200,000 a year, four per drone: a lid that keeps a small motor in its pod and covers the leads on the pod's arm. It goes on from above by hand, without tools, and must come off for repair.

Datum: the pod's top face, on the motor's axis; all in mm.

- Pod: radius 5.45, with three cooling slots 3 wide, outboard and on both sides, that run down from 7.5 below the datum. Outboard it has a lug 4.4 wide, out to radius 6.1, with its underside at −2.0.
- Motor: 8 across, front face at +4.4, with a 3 mm bush 0.4 high. A soft foot pushes it up with 4 N. It needs cooling air.
- Propeller: stem 2.8 across from +5.5 up; hub 7.6 across from +8.1 up.
- Arm: inboard, 4.8 wide, open on top, with two 0.8 leads. From 24.8 out, the frame, which is fitted after the cap, leaves only 1.75 above the datum.

It sees crashes, and temperatures from 0 °C upward.

A tool-free lid that comes off again calls for a snap, and a snap that survives cold and crashes calls for polypropylene, in an impact copolymer grade, as the homopolymer turns brittle near 0 °C. The cap is injection moulded with 0.75 mm walls; only the tail's end, which flares toward the frame, and the wall at the roots of the snap's legs thicken to 1.7 mm and may sink a little.

Outboard a U-shaped loop drops over the pod's lug and catches under it. It must spring out by 0.5 mm, so the wall is notched 1.1 mm high behind the loop's legs; that frees them to flex. The core forms the legs' backs through the same notches, and the cavity forms the catch from above, between the legs, so the tool needs no slide.

Inside, four ribs centre the can at 8.1 mm and bear on its face at +4.4, against the foot's push. Three windows, 3 mm wide, let air out past the can. The top hole is 4.2 mm, 0.7 mm clear of the propeller's stem all round, and the roof ends at +6.4, 1.7 mm below the hub.

A tail covers the arm and its leads. Its end steps down to two toes 1.65 mm high, one on each side of the leads, that lie under the frame, so the cap is held at both ends. That leaves them 0.1 mm of play; toes of 1.75 mm, as high as the gap under the frame, would have no clearance. For repair, the propeller is pulled off and the frame unscrewed before the cap is lifted off.

CAD program (build123d, mm):

```python
"""Motor cap."""

from functools import cache
from math import radians, tan
from build123d import *

WALL = 0.7
FULL_WALL = 0.75  # the cap's walls
DRAFT = 1
FINE_DRAFT = 0.5
GAP = 0.1
FAR = 90  # reach of trimming bodies
ARM_W = 4.8
ARM_L = 25.8
LUG_H = 2
CAP_R, CAP_H, CAP_HOLE = 5.5, 6.4, 4.2
CAP_WINDOW_W, CAP_WINDOW_Z = 3, 3.1
LOOP_W, LOOP_R, LOOP_UP, LOOP_DOWN, LOOP_GAP = 7.8, 6.5, 1.9, 3.6, 4.8
LOOP_FREE, LOOP_SLIT = 1.1, 0.3  # the wall is notched behind the loop's legs, so that they spring from this height
COVER_H, COVER_L, TOE_H = 4.8, 24.6, 1.65  # the toes have 0.1 of play under the frame
BLEND = [(2.6, 0), (1.1, 0.25), (0, 0.9)]  # the cover flares toward the frame: distance from its end, growth
MOTOR_D = 8
MOTOR_Z = 4.4  # its face bears on four ribs of the cap


def slope(angle):
    return tan(radians(angle))


def outline(corners, grow=0):
    """A polygon of (u, v) or (u, v, radius) corners, grown all round."""
    with BuildSketch() as sketch:
        with BuildLine():
            Polyline([c[:2] for c in corners], close=True)
        make_face()
        for u, v, radius in (c for c in corners if len(c) > 2 and c[2]):
            fillet(sketch.vertices().sort_by_distance((u, v, 0))[0], radius)
        if grow:
            offset(amount=grow, kind=Kind.INTERSECTION)
    face = sketch.face()
    return face if face.normal_at().Z > 0 else -face


def rectangle(x0, x1, y0, y1, radius=0):
    return [(x0, y0, radius), (x1, y0, radius), (x1, y1, radius), (x0, y1, radius)]


def drafted(face, z0, z1, angle=0):
    """The face at z0, closing in by the angle on its way up or down to z1."""
    way = (0, 0, 1 if z1 > z0 else -1)
    with BuildPart() as body:
        extrude(Pos(0, 0, z0) * face, amount=abs(z1 - z0), dir=way)
        if angle:
            draft(body.faces().sort_by(Axis.Z)[1:-1], Plane((0, 0, z0), z_dir=way), angle)
    return body.part


def brick(x0, x1, y0, y1, z0, z1, angle=0, radius=0):
    return drafted(outline(rectangle(x0, x1, y0, y1, radius)), z0, z1, angle)


def across(corners, y0=-FAR, y1=FAR, grow=0):
    """A side view (x, z) extruded from y0 to y1."""
    side = Plane.XZ.offset(-y0) * outline(corners, grow)
    with BuildPart() as body:
        extrude(side, amount=y1 - y0, dir=(0, 1, 0))
    return body.part


def along(corners, x0=-FAR, x1=FAR):
    """A front view (y, z) extruded from x0 to x1."""
    front = Plane.YZ.offset(x0) * outline(corners)
    with BuildPart() as body:
        extrude(front, amount=x1 - x0, dir=(1, 0, 0))
    return body.part


def turned(corners):
    """A half section (r, z) revolved about z."""
    half = Plane.XZ * outline(corners)
    with BuildPart() as body:
        revolve(half, Axis.Z)
    return body.part


def post(x, y, d, z0, z1, angle=0):
    """A round boss or hole, d across at z0 and closing in by the angle toward z1."""
    end = d / 2 - abs(z1 - z0) * slope(angle)
    return Pos(x, y, 0) * turned([(0, z0), (d / 2, z0), (end, z1), (0, z1)])


def can_ribs(low, high):
    """Two crossing blades, which leave four ribs in the cap; they grow from low to high."""
    return [Rot(0, 0, turn) * brick(-CAP_R, CAP_R, -WALL / 2, WALL / 2, low, high, -FINE_DRAFT) for turn in (-45, 45)]


def cap_room():
    """The hollow under the cap; its four ribs centre the can and bear on its face"""
    r, half, lean = CAP_R - FULL_WALL, ARM_W / 2 - FULL_WALL, COVER_H * slope(DRAFT)
    can, high, roof = MOTOR_D / 2 + 0.05, CAP_H - FULL_WALL, COVER_H - FULL_WALL - GAP
    with BuildPart() as room:
        add(turned([(0, 0), (r, 0), (r - high * slope(DRAFT), high), (0, high)]))
        add(can_ribs(0, CAP_H), mode=Mode.SUBTRACT)
        add(turned([(0, 0), (r, 0), (r - GAP, 2), (can, 2.9), (can, MOTOR_Z), (CAP_HOLE / 2 + 0.5, MOTOR_Z), (CAP_HOLE / 2 + 0.4, high), (0, high)]))
        add(across([(-half, 0), (half, 0), (half - lean, roof, half - 2 * lean), (lean - half, roof, half - 2 * lean)], 0, ARM_L + 1))
    return room.part


def cap_windows(start):
    """Three cooling windows over the pod's slots."""
    half = CAP_WINDOW_W / 2
    window = across([(-half, CAP_WINDOW_Z, half - GAP), (half, CAP_WINDOW_Z, half - GAP), (half + GAP, CAP_H + 1), (-half - GAP, CAP_H + 1)], -LOOP_R - 1, -start)
    return [Rot(0, 0, turn) * window for turn in (-90, 0, 90)]


def loop_notches():
    """The room behind the loop's legs."""
    inner, outer = LOOP_GAP / 2 - LOOP_SLIT, LOOP_W / 2 + LOOP_SLIT
    with BuildPart() as notches:
        add(across([(inner, 0), (outer, 0), (outer - GAP, LOOP_FREE, 0.3), (inner + GAP, LOOP_FREE, 0.3)], -FAR, 0))
        add(turned([(0, 0), (CAP_R + GAP, 0), (CAP_R + GAP / 2, LOOP_FREE), (0, LOOP_FREE)]), mode=Mode.INTERSECT)
        mirror(about=Plane.YZ)
    return notches.part


def loop_window():
    half = LOOP_GAP / 2
    return across([(-half, -LUG_H - 0.05), (half, -LUG_H - 0.05), (half + 0.5, CAP_H), (-half - 0.5, CAP_H)], -FAR, 0)


def cover_section(grow=0):
    half, top = ARM_W / 2 + grow, COVER_H + grow
    lean = top * slope(DRAFT)
    return [(-half, 0), (half, 0), (half - lean, top, half - 2 * lean), (lean - half, top, half - 2 * lean)]


@cache
def make_motor_cap():
    flare = [Plane.XZ.offset(back - COVER_L) * outline(cover_section(grow + GAP / 5)) for back, grow in BLEND]
    with BuildPart() as loop:
        add(turned([(CAP_R - 0.5, 0), (CAP_R - 0.5, LOOP_UP), (LOOP_R - GAP, LOOP_UP, 0.7), (LOOP_R, 0), (LOOP_R - GAP, -LOOP_DOWN, 0.3),
                    (CAP_R + GAP + 0.3, -LOOP_DOWN), (CAP_R + GAP, 0.5 - LOOP_DOWN), (CAP_R + GAP, 0)]))
        side = LOOP_W / 2
        add(across([(-side, 0), (GAP - side, -LOOP_DOWN, 1), (side - GAP, -LOOP_DOWN, 1), (side, 0), (side - GAP, LOOP_UP), (GAP - side, LOOP_UP)], -FAR, 0), mode=Mode.INTERSECT)
        add(loop_window(), mode=Mode.SUBTRACT)
    with BuildPart() as cover:
        loft(flare)
        add(across(cover_section(), 0, ARM_L))
        add(along([(COVER_L, TOE_H), (FAR, TOE_H), (FAR, CAP_H), (COVER_L - GAP, CAP_H)]), mode=Mode.SUBTRACT)
    with BuildPart() as cap:
        add(turned([(0, 0), (CAP_R, 0), (CAP_R - CAP_H * slope(DRAFT), CAP_H, 0.4), (0, CAP_H)]))
        add([loop.part, cover.part])
        add([cap_room(), *cap_windows(3.6), loop_notches(), post(0, 0, CAP_HOLE, 0, CAP_H)], mode=Mode.SUBTRACT)
    return cap.part


result = make_motor_cap()
```
